Design the upper closure of a servo that also hangs it in the airframe. From the middle of the servo's underside, x toward the output, the mounting face is at z = 16.1 round a 22 x 8.3 mm cut-out, with 2 mm screws at x = ±13.7; the 21.7 x 8 mm section below ends at z = 12.7 with a 0.5 mm high spigot, outside faces at y = ±3.67 and at x = -5.2 and 10.52, drawn in to x = 8.85 beyond y = ±2, beside the screws, and 1 mm case screws pass at (±9.9, ±3.05). At (6.85, 0) it guides a gear's 3 mm journal, wheel top z = 16.63 with a groove round the journal, 0.7 mm deep and 4.2 mm across, broken only under the lug, and stops its 60 degree lug (radius 2.68, top z = 17.75) 94 degrees either side of -x against 0.108 N m, under a horn at z = 18.65 with 13 N at z = 20.6; it also steadies pins of 0.7 mm at (2.55, 0) up to z = 17.65 and 0.5 mm at (-1.15, -1.06) up to 13.45, and keeps the latter's gear below z = 12.42. At x = -6.85 it presses the lead, three 0.7 mm cores side by side, on a saddle in a 2.3 mm wide notch, open at the top, in the +y side of the section below (radius 1.98 about y = 1.38, z = 10.8). It closes over a 0.6 mm thick control board that stands across the case at x = -8.4, up to z = 16.6, and takes a 5.1 mm square label, 0.1 mm thick, on top at x = -5.6. Yearly need: 100,000.

The rod's 13 N acts 4.5 mm above the mounting face. If it pulls across the case, each mounting screw takes about 13 x 4.5 / (2 x 4) = 7.3 N. The tabs are 8 mm wide and 0.7 mm thick, and they both bend and twist under it, so a stall on the mounted servo is to be tested. The slots are open at the ends, so the tabs stay short.

Moulded PA6 fills the 0.6 mm walls. The roof lies at z = 16.7, and a boss rises to 18.2 only over the pin and the output, where depth is needed. A collar carries the 3.03 mm journal bore up to 18.45.

The lug runs in a recess that spans 248 degrees, which is its own 60 plus 94 each way, and the recess ends in solid roof. A slim boss reaches down to hold the small gear and its pin, and a rib ties it to the side wall. The spigot fits with 0.01 mm of play a side, which keeps these seats in line with the deck below.

The model, in CadQuery:

```python
"""Top section."""

import math
import cadquery as cq


def polar(radius, degrees, about=(0, 0)):
    return about[0] + radius * math.cos(math.radians(degrees)), about[1] + radius * math.sin(math.radians(degrees))


LENGTH, WIDTH, CORNER = 21.7, 8, 0.7
WALL = 0.6
DRAFT = 0.5
PLAY, FIT = 0.05, 0.2  # a side at lips, and in slots and pockets that only hold
LEAD_IN = 0.15
UPPER_SEAM = 12.7
SPAN, TAB_Z, TAB_TOP, TAB_CORNER, TAB_EDGE = 29.5, 16.1, 16.8, 0.3, 0.15
SLOT, SLOT_PITCH = 3, 27.4  # open slots for two 2 mm mounting screws with flanged heads
PLATEAU_TOP, PLATEAU_INSET, PLATEAU_SLOPE = 17.4, 0.2, 20
ROOF = 16.7  # underside of the top section's roof
BOSS_X, BOSS_WIDTH, BOSS_TOP, BOSS_SLOPE = 1, 6.2, 18.2, 35
DIMPLE_D, DIMPLE_DEPTH, PIP_D = 2.1, 0.35, 0.5
COLLAR_D, COLLAR_TOP = 4.7, 18.45
BLEND, FOOT_BLEND = 0.3, 0.2  # on the upper edges of plateau and boss, and round the boss's foot
LAP, LAP_RISE, LAP_PLAY = 0.3, 0.5, 0.01  # the spigot round the gear room, which lines the top section's bearings up with the deck's
PARTITION_X = -5.2  # between the board's room and the gears
CHANNEL_X, CHANNEL_WIDTH, CHANNEL_DEPTH = -6.85, 2.3, 0.75  # for the lead, in the back face
CHANNEL_TOP = 10.8  # the lead turns into the case here, over a saddle
TONGUE, LEAD_SQUEEZE = 0.8, 0.15  # the top section's tongue presses it on the saddle
SCREW_X, SCREW_Y = 9.9, 3.05
SCREWS = [(x, y) for x in (-SCREW_X, SCREW_X) for y in (-SCREW_Y, SCREW_Y)]
SCALLOP_D = 1.6
SCREW_HOLE = 1.15
POST = 0.95  # from a screw's axis to the inner faces of its corner post
FILM, LABEL_CORNER = 0.1, 0.5
TOP_LABEL, TOP_LABEL_X, RECESS_MARGIN = 5.1, -5.6, 0.2
SHORT_CENTRES = 3.85
OUTPUT_CENTRES = 4.3
SHORT_ANGLE = 196
JOURNAL_PLAY = 0.03
GAP = 0.15
END_PLAY = 0.07
AXIS_X = (LENGTH - WIDTH) / 2
PIN_X = AXIS_X - OUTPUT_CENTRES
SHORT_PIN_AT = polar(SHORT_CENTRES, SHORT_ANGLE, (PIN_X, 0))
DECK_Z, DECK_TOP = 10.45, 10.9
PAD = 0.1
FIRST_FACE = 0.75
SECOND_FACE = 0.45
SECOND_Z = DECK_TOP + PAD
THIRD_Z = SECOND_Z + SECOND_FACE + GAP
FIRST_TOP = THIRD_Z + FIRST_FACE
PIN_D, PIN_LENGTH, PIN_Z = 0.7, 8.5, 9.15  # both pins are pressed into the deck, and the top section's seats push onto them
SHORT_PIN_D, SHORT_PIN_LENGTH, SHORT_PIN_BOSS = 0.5, 3, 1
SEAT_PLAY = 0.01
JOURNAL_D, GROOVE_D, GROOVE_DEPTH = 3, 4.2, 0.7  # of the output gear
TRAVEL, OVERTRAVEL = 90, 4  # degrees each way that the controller drives, and on to the stops
LUG_ANGLE, LUG_D, LUG_SHOULDER, LUG_TOP_D, LUG_TOP = 60, 5.35, 17.1, 4.4, 17.75  # the stop lug, which follows the slope of the boss above it
SPLINE_ROOT = 2.5
CORE_D = 0.7
LEAD_Y, LEAD_BEND = (WIDTH - CHANNEL_DEPTH) / 2, 2.25  # in the channel, and its radius over the saddle


def level(z):
    return cq.Workplane("XY", origin=(0, 0, z))


def lean(height):
    """How far a drafted wall moves in over that height."""
    return height * math.tan(math.radians(DRAFT))


def drafted_block(length, width, wide_z, narrow_z, corner=0, at=(0, 0)):
    """A block of that size at wide_z, drafted toward narrow_z, with rounded upright edges."""
    plane = cq.Plane(origin=(*at, wide_z), xDir=(1, 0, 0), normal=(0, 0, narrow_z - wide_z))
    block = cq.Workplane(plane).rect(length, width).extrude(abs(narrow_z - wide_z), taper=DRAFT)
    if corner:
        block = block.edges("not #Z").fillet(corner)
    return block


def room(mouth, floor, wall, x0=-LENGTH, x1=LENGTH):
    """The inside of the case from x0 to x1: within the walls and corner posts. It narrows from mouth to floor."""
    x0, x1 = max(x0, wall - LENGTH / 2), min(x1, LENGTH / 2 - wall)
    grown = wall + lean(abs(floor - mouth))
    post = POST + grown - WALL
    inside = drafted_block(x1 - x0, WIDTH - 2 * wall, mouth, floor, at=((x0 + x1) / 2, 0))
    for x, y in SCREWS:
        at = (x + math.copysign(post, x), y + math.copysign(post, y))
        inside = inside.cut(drafted_block(4 * post, 4 * post, floor, mouth, post, at))
    return inside


def lap(play=0):
    """The block that the gear room's spigot is cut from: the inner half of its four walls, clear of the corner posts."""
    clear = POST + 2 * PLAY
    spigot = level(UPPER_SEAM)
    for x, y in ((SCREW_X - clear, WIDTH / 2 - TOP_WALL + LAP), (LENGTH / 2 - TOP_WALL + LAP, SCREW_Y - clear)):
        spigot = (
            spigot.moveTo((PARTITION_X + x) / 2, 0)
            .rect(x - PARTITION_X + 2 * play, 2 * (y + play))
            .extrude(LAP_RISE + 5 * play)
        )
    return spigot


def bore(d, z_mouth, z_end, lead_in=LEAD_IN):
    """A round hole along z with a lead-in at its mouth, as a solid to subtract."""
    way = math.copysign(lead_in, z_end - z_mouth)
    return (
        cq.Workplane("XZ")
        .polyline([(0, z_mouth), (d / 2 + lead_in, z_mouth), (d / 2, z_mouth + way), (d / 2, z_end), (0, z_end)])
        .close()
        .revolve(360, (0, 0, 0), (0, 1, 0))
    )


def lug_sweep(angle, play=0):
    """The stop lug's section, swept through that angle about the output axis and centred toward -x."""
    rim, crest, foot, top = LUG_D / 2 + play, LUG_TOP_D / 2 + play / 2, ROOF - END_PLAY, LUG_TOP + play
    return (
        cq.Workplane("XZ")
        .polyline([(SPLINE_ROOT / 2, foot), (rim, foot), (rim, LUG_SHOULDER), (crest, top), (SPLINE_ROOT / 2, top)])
        .close()
        .revolve(angle, (0, 0, 0), (0, 1, 0))
        .rotate((0, 0, 0), (0, 0, 1), 180 - angle / 2)
    )


TOP_WALL = WALL + lean(TAB_Z - UPPER_SEAM)
LUG_WAY = LUG_ANGLE + 2 * (TRAVEL + OVERTRAVEL)

top = drafted_block(LENGTH, WIDTH, TAB_Z, UPPER_SEAM, CORNER)
tabs = (  # mounting tabs
    cq.Sketch()
    .rect(SPAN, WIDTH)
    .push([(side * (SLOT_PITCH + SLOT) / 2, 0) for side in (-1, 1)])
    .slot(SLOT, SLOT, mode="s")
    .reset()
    .vertices("<X or >X")
    .fillet(TAB_CORNER)
)
top = top.union(level(TAB_Z).placeSketch(tabs).extrude(TAB_TOP - TAB_Z))
top = top.faces(">Z").edges().fillet(TAB_EDGE)

# plateau, scalloped round the screw heads
top = top.union(
    level(TAB_TOP)
    .rect(LENGTH - 2 * PLATEAU_INSET, WIDTH - 2 * PLATEAU_INSET)
    .extrude(PLATEAU_TOP - TAB_TOP, taper=PLATEAU_SLOPE)
)
top = top.faces(">Z").edges().fillet(BLEND)
scallops = (
    cq.Sketch()
    .push([(x + math.copysign(SCALLOP_D / 2, x), y + math.copysign(SCALLOP_D / 2, y)) for x, y in SCREWS])
    .rect(2 * SCALLOP_D, 2 * SCALLOP_D)
    .reset()
    .vertices()
    .fillet(SCALLOP_D / 2)
)
top = top.cut(level(TAB_TOP).placeSketch(scallops).extrude(PLATEAU_TOP - TAB_TOP, taper=-PLATEAU_SLOPE))

# recess for the label
top = top.cut(
    level(PLATEAU_TOP)
    .moveTo(TOP_LABEL_X, 0)
    .rect(TOP_LABEL + 2 * RECESS_MARGIN, TOP_LABEL + 2 * RECESS_MARGIN)
    .extrude(-FILM)
    .edges("|Z")
    .fillet(LABEL_CORNER)
)

# raised boss over the gear pins and the output
top = top.union(
    level(PLATEAU_TOP)
    .moveTo((BOSS_X + AXIS_X) / 2, 0)
    .slot2D(AXIS_X - BOSS_X + BOSS_WIDTH, BOSS_WIDTH)
    .extrude(BOSS_TOP - PLATEAU_TOP, taper=BOSS_SLOPE)
)
boss_foot = cq.selectors.BoxSelector(
    (BOSS_X - BOSS_WIDTH / 2, -BOSS_WIDTH / 2 - 0.01, PLATEAU_TOP - 0.01),
    (SCREW_X - SCALLOP_D / 2, BOSS_WIDTH / 2 + 0.01, PLATEAU_TOP + 0.01),
)
top = top.edges(boss_foot).fillet(FOOT_BLEND)
top = top.faces(">Z").edges().fillet(BLEND)
top = top.union(level(PLATEAU_TOP).moveTo(AXIS_X, 0).circle(COLLAR_D / 2).extrude(COLLAR_TOP - PLATEAU_TOP))
top = top.faces(">Z").edges().fillet(BLEND / 2)

# dimple, with a pip in its middle
dimple_floor = BOSS_TOP - DIMPLE_DEPTH
top = top.cut(
    cq.Workplane(
        obj=cq.Solid.makeCone(
            (DIMPLE_D - DIMPLE_DEPTH) / 2, DIMPLE_D / 2, DIMPLE_DEPTH, pnt=cq.Vector(BOSS_X, 0, dimple_floor)
        )
    )
)
top = top.union(level(dimple_floor).moveTo(BOSS_X, 0).circle(PIP_D / 2).extrude(DIMPLE_DEPTH / 2))

# The board's room and the gear room, with a rib between them that keeps the grease in
top = top.cut(room(UPPER_SEAM, ROOF, TOP_WALL, x1=PARTITION_X - WALL / 2))
top = top.cut(room(UPPER_SEAM, ROOF, TOP_WALL, x0=PARTITION_X + WALL / 2))
top = top.cut(lap(LAP_PLAY))

# tongue that grips the lead
lead_bend = (
    cq.Workplane("YZ", origin=(CHANNEL_X, LEAD_Y - LEAD_BEND, CHANNEL_TOP))
    .circle(LEAD_BEND + (CORE_D - LEAD_SQUEEZE) / 2)
    .extrude(CHANNEL_WIDTH, both=True)
)
top = top.union(
    cq.Workplane("XY", origin=(CHANNEL_X, WIDTH / 2 - TOP_WALL, UPPER_SEAM - TONGUE))
    .box(CHANNEL_WIDTH - FIT, WALL, TONGUE, centered=(True, False, False))
    .cut(lead_bend)
)

# cored out under the boss, round the seats of the gear pin and the output
core = (
    level(ROOF)
    .moveTo(BOSS_X, 0)
    .circle(BOSS_WIDTH / 2 - 1.25 * WALL)
    .extrude(WALL)
    .union(
        level(ROOF)
        .moveTo((BOSS_X + AXIS_X) / 2, 0)
        .rect(AXIS_X - BOSS_X, BOSS_WIDTH - 2.5 * WALL)
        .extrude(WALL)
    )
    .cut(level(ROOF).moveTo(AXIS_X, 0).circle(LUG_D / 2 + END_PLAY + WALL).extrude(WALL))
    .cut(level(ROOF).moveTo(*SHORT_PIN_AT).circle(SHORT_PIN_BOSS / 2 + FIT).extrude(WALL))
    .cut(
        level(ROOF)
        .moveTo((PIN_X + AXIS_X) / 2, 0)
        .slot2D(AXIS_X - PIN_X + PIN_D + 2.5 * WALL, PIN_D + 2.5 * WALL)
        .extrude(WALL)
    )
)
top = top.cut(core)

# The stop lug runs in a recess, whose two ends are solid roof. Between them an arc dips into the output gear and adds to both stop and bearing
top = top.cut(lug_sweep(LUG_WAY, END_PLAY).translate((AXIS_X, 0, 0)))
inner, outer, half = JOURNAL_D / 2, GROOVE_D / 2 - PLAY, (360 - LUG_WAY) / 2
top = top.union(
    cq.Workplane("XY", origin=(AXIS_X, 0, ROOF))
    .moveTo(*polar(inner, -half))
    .threePointArc((inner, 0), polar(inner, half))
    .lineTo(*polar(outer, half))
    .threePointArc((outer, 0), polar(outer, -half))
    .close()
    .extrude(-GROOVE_DEPTH)
)
# output bearing
top = top.cut(bore(JOURNAL_D + JOURNAL_PLAY, ROOF - GROOVE_DEPTH, COLLAR_TOP, PLAY).translate((AXIS_X, 0, 0)))
# seat of the gear pin
top = top.cut(bore(PIN_D + SEAT_PLAY, ROOF, PIN_Z + PIN_LENGTH + END_PLAY, 2 * PLAY).translate((PIN_X, 0, 0)))

# The short pin's boss keeps the first gear down, and a rib ties it to the wall
x, y = SHORT_PIN_AT
top = top.union(
    drafted_block(
        WALL,
        WIDTH / 2 + y - WALL / 2,
        ROOF,
        UPPER_SEAM + LAP_RISE + GAP,
        at=(x, (y - WIDTH / 2 + WALL / 2) / 2),
    )
)
boss_z = FIRST_TOP + END_PLAY
top = top.union(
    cq.Workplane(
        obj=cq.Solid.makeCone(
            SHORT_PIN_BOSS / 2,
            SHORT_PIN_BOSS / 2 + lean(ROOF - boss_z),
            ROOF - boss_z,
            pnt=cq.Vector(x, y, boss_z),
        )
    )
)
top = top.cut(
    bore(SHORT_PIN_D + SEAT_PLAY, boss_z, DECK_Z + SHORT_PIN_LENGTH + GAP, 2 * PLAY).translate((x, y, 0))
)
for x, y in SCREWS:
    top = top.cut(bore(SCREW_HOLE, TAB_TOP, UPPER_SEAM, PLAY).translate((x, y, 0)))

result = top
```
